The right wing of our drone needs an end cap. Origin: main spar's axis at the aircraft's middle; x right, y forward, z up.

It is glued to the wing's end at x = 1,130, where the section is 12% thick with 2% camber, chord 185, nose at y = 39.3, pitched 2.5° nose up with its mean line through the main spar's axis. Station doors limit the half span to 1,400.

Three things stick out of the wing into it, each ending at x = 1,140: carbon tubes of 15.9 (y = 0, z = 0) and 7.9 (y = -80, z = -3.6), and a 2 mm hinge wire (y = -118, z = -6.6). None is to be glued here. In the cold the wing's shell shrinks and carries the cap inboard over them by up to 3.5 mm.

The aileron ends at x = 1,128.5. Expect 30 N of air load at 4 g, rain and -20 to +40 °C. We build 40 aircraft a year, with one of these on each.

The tip must close the wing smoothly and let three rods slide. It is a doubly curved hollow shape, so I print it in PA12.

It adds 120 mm and ends at x = 1,250. The chord falls from 185 to 27 mm along a rounded nose, and the end turns up by 45 mm. The wall is about 1 mm, which is ample for 30 N spread over the surface.

A 2 mm rib closes the root and gives the glue a face. Behind it stand three blind sockets, 13.5 mm deep: the rods reach 10 mm in, and the other 3.5 mm is the travel that the cold needs. Their bores are 0.4 mm over the rods, so the tip is located by them during gluing and slides on them afterwards.

A long opening in the root rib lets the powder out before the joint is made.

CAD program (CadQuery, mm):

```python
"""Right wing tip."""

import math
import cadquery as cq

SPAN = 2500
GLUE = 0.4  # here the sockets' play on the rods, on a diameter; no glue goes in
ROOT_CHORD, TAPER = 255, 0.062
ROOT_NOSE, SWEEP = 80, 0.036
WING_THICK, WING_CAMBER, INCIDENCE = 0.12, 0.02, 2.5
SKIN = 0.8
END_RIB = 2
TRAILING_EDGE = 1.2
GROWTH = 3.5  # a panel's shell is bonded to its spars at the root alone, and may shrink so far along them in the cold
TIP_ROOT = SPAN / 2 - 120
TIP_ROWS = [(0, 0, 0, 0), (30, 3, 0, 2), (60, 14, 1, 9), (85, 36, 3, 20), (105, 72, 5, 32), (115, 110, 7, 40), (120, 148, 10, 45)]  # out, nose back, tail forward, up
SPARS = [(0, 0, 20, 16, 12), (-80, -3.6, 10, 8, 6)]  # y, z, the centre tube, its bore that takes the panel's tube, that tube's bore
SOCKET_DEPTH = 10
SLIDE = 0.1
SERVO_LANE = (-55, -2.3)
AILERON_Y = -118
AILERON_Z = -6.6
WIRE_D = 2


def block(x0, x1, y0, y1, z0, z1):
    return cq.Workplane("XY", origin=(x0, y0, z0)).box(x1 - x0, y1 - y0, z1 - z0, centered=False)


def spanwise(d, x0, x1, y=0, z=0):
    return cq.Workplane("YZ", origin=(x0, y, z)).circle(d / 2).extrude(x1 - x0)


def slotted(length, height, x0, x1, y, z=0):
    """An opening with round ends through the ribs."""
    return cq.Workplane("YZ", origin=(x0, y, z)).slot2D(length, height).extrude(x1 - x0)


def half_thickness(u, chord, thick):
    """NACA four-digit thickness at u behind the nose, with a blunt trailing edge."""
    f = u / chord
    return 5 * thick * chord * (0.2969 * math.sqrt(f) - 0.126 * f - 0.3516 * f ** 2 + 0.2843 * f ** 3 - 0.1036 * f ** 4) + f * TRAILING_EDGE / 2


def camber(u, chord, share=WING_CAMBER):
    f = u / chord
    return share * chord * (1 - ((f - 0.4) / (0.4 if f < 0.4 else 0.6)) ** 2)


def aerofoil(chord, thick, middle, place, inset=0, length=None):
    """The outline of an aerofoil. middle(u) is its mean line and place(u, v) puts it in space; inset and length give the room inside the skin."""
    length = length or chord
    top, bottom = [], []
    for k in range(1, 15):
        u = length * (1 - math.cos(k * math.pi / 28))
        t = half_thickness(u, chord, thick)
        lean = math.atan((t - half_thickness(0.99 * u, chord, thick)) / (0.01 * u))
        u, t = max(u + inset * math.sin(lean) * (k < 14), inset + u / 2), max(t - inset * math.cos(lean), t / 3)
        top.append(place(u, middle(u) + t))
        bottom.append(place(u, middle(u) - t))
    curve = cq.Edge.makeSpline([*top[::-1], place(inset, middle(inset)), *bottom], parameters=list(range(29)))
    return cq.Wire.assembleEdges([curve, cq.Edge.makeLine(bottom[-1], top[-1])])


def wing_nose(x):
    return ROOT_NOSE - SWEEP * x


def wing_chord(x):
    return ROOT_CHORD - TAPER * x


def wing_middle(x, y):
    """Height of the wing's mean line."""
    return camber(wing_nose(x) - y, wing_chord(x)) - camber(wing_nose(x), wing_chord(x)) + y * math.tan(math.radians(INCIDENCE))


def tip_body(rows, inset=0):
    """The tip sweeps back and turns up."""
    sections = []
    for out, back, forward, up in rows:
        nose, chord = wing_nose(TIP_ROOT) - back, wing_chord(TIP_ROOT) - back - forward
        sections.append(aerofoil(chord, WING_THICK, lambda u: wing_middle(TIP_ROOT, nose - u) + up, lambda u, v: cq.Vector(TIP_ROOT + out, nose - u, v), inset, chord * 0.85 if inset else None))
    return cq.Workplane(obj=cq.Solid.makeLoft(sections))


def panel_lane(x0, x1):
    return slotted(44, 11, x0, x1, SERVO_LANE[0] + 10, SERVO_LANE[1])


def make_right_wing_tip():
    end = TIP_ROOT + SOCKET_DEPTH + GROWTH
    room = tip_body([(out, back + out / 30, forward, up) for out, back, forward, up in TIP_ROWS[:-1]], 1.3 * SKIN)
    room = room.cut(block(0, TIP_ROOT + END_RIB, -200, 100, -30, 30))
    room = room.cut(spanwise(8, 0, end + 2, AILERON_Y, AILERON_Z))
    for y, z, _, bore, _ in SPARS:
        room = room.cut(spanwise(bore + 5, 0, end + 2, y, z))

    tip = tip_body(TIP_ROWS).cut(room)
    for y, z, _, bore, _ in SPARS:
        tip = tip.cut(spanwise(bore - SLIDE + GLUE, TIP_ROOT - 1, end, y, z))
    return (
        tip
        .cut(panel_lane(TIP_ROOT - 1, TIP_ROOT + END_RIB + 1))
        .cut(spanwise(WIRE_D + GLUE, TIP_ROOT - 1, end, AILERON_Y, AILERON_Z))
    )


result = make_right_wing_tip()
```
